- A dark backing strip on the rear of an exoskeleton's back frame; it sets off a yellow trim that is fixed on top of it.
- Datum: the frame's centre line, and height above the floor.
- Frame: its rear face is flat across 46 mm either side. Its line has corners at 1,125 and, 18 mm back, at 1,285, and ends 7 mm back at 1,480. Bends of 700 mm round the corners, so the face is straight up to 1,086 and lies 15.5 mm back at 1,285.
- Trim: 1.5 mm thick and 10 mm wide from 1,081 to 1,394. At each end it forks into two prongs, which reach 34 mm out, down to 1,049 and up to 1,431. At least 1 mm of dark edge must show all round.
- Accessory slots start 23.5 mm either side of the centre, from 1,271 to 1,383, and stay open.
- A folding tray comes to rest on the trim.
- Rain and knocks; 200 a year.

This strip carries no more than the tap of a folded tray, so plastic sheet does. I take black ABS, 1.5 mm thick: it is coloured through, so a scratch stays dark, and it bends warm to the frame's gentle bow. A CNC router cuts the forked outline without a die, and a 6 mm cutter passes its tightest inner corners, of 4 mm radius. It must not be laser-cut: ABS melts at the edge and gives off hydrogen cyanide. The outline follows the trim and stands out past it, by 3.5 mm along the middle and 1.6 to 2 mm at the prongs' tips. In the crotch of each fork it stands out by 5 to 6 mm, as a small lip. That makes the middle 17 mm wide, which leaves 15 mm to the accessory slots on either side. The prongs spread only above and below the slots, so a hook never meets the strip.

CAD program (CadQuery, mm):

```python
"""Spine bezel. The strip under the trim, which shows as a rim round it, with a lip in each fork."""

import math

import cadquery as cq

FRAME_Y = -120
FRAME_FLAT = 51  # half the width of the frame's flat crown
SPINE, SPINE_R = [(FRAME_Y, 900), (FRAME_Y, 1125), (-138, 1285), (-127, 1480)], 700
BEZEL_T = 1.5
BEZEL_EDGE = [(11, 1058, 4), (31, 1046.5, 1.5), (36.5, 1053, 1.5), (8.5, 1082, 20), (8.5, 1393, 20), (36.5, 1428, 1.5), (31, 1433.5, 1.5), (11, 1417, 4)]
BEZEL_REACH = 200


def both(half):
    """An outline and its mirror image about the second axis."""
    return half + [(-p[0], *p[1:]) for p in half[::-1]]


def rounded_spine():
    """The spine, with its corners rounded."""
    points = [cq.Vector(*p) for p in SPINE]
    path = cq.Workplane("YZ").moveTo(*SPINE[0])
    for a, b, c in zip(points, points[1:], points[2:]):
        before, after = (b - a).normalized(), (c - b).normalized()
        setback = SPINE_R * math.tan(before.getAngle(after) / 2)
        start, end = b - before * setback, b + after * setback
        path = path.lineTo(start.x, start.y).tangentArcPoint((end.x, end.y), relative=False)
    return path.lineTo(*SPINE[-1]).wire()


# A slab bowed along the spine
slab = (
    cq.Workplane("XY", origin=(0, *SPINE[0]))
    .center(0, -BEZEL_T / 2)
    .rect(2 * FRAME_FLAT, BEZEL_T)
    .sweep(rounded_spine())
)

# The bezel's outline, seen from the front
edge = both(BEZEL_EDGE)
outline = cq.Workplane("XZ").polyline([c[:2] for c in edge]).close().extrude(BEZEL_REACH)
for x, z, r in edge:
    outline = outline.edges(cq.selectors.NearestToPointSelector((x, -BEZEL_REACH / 2, z))).fillet(r)

result = slab.intersect(outline)
```
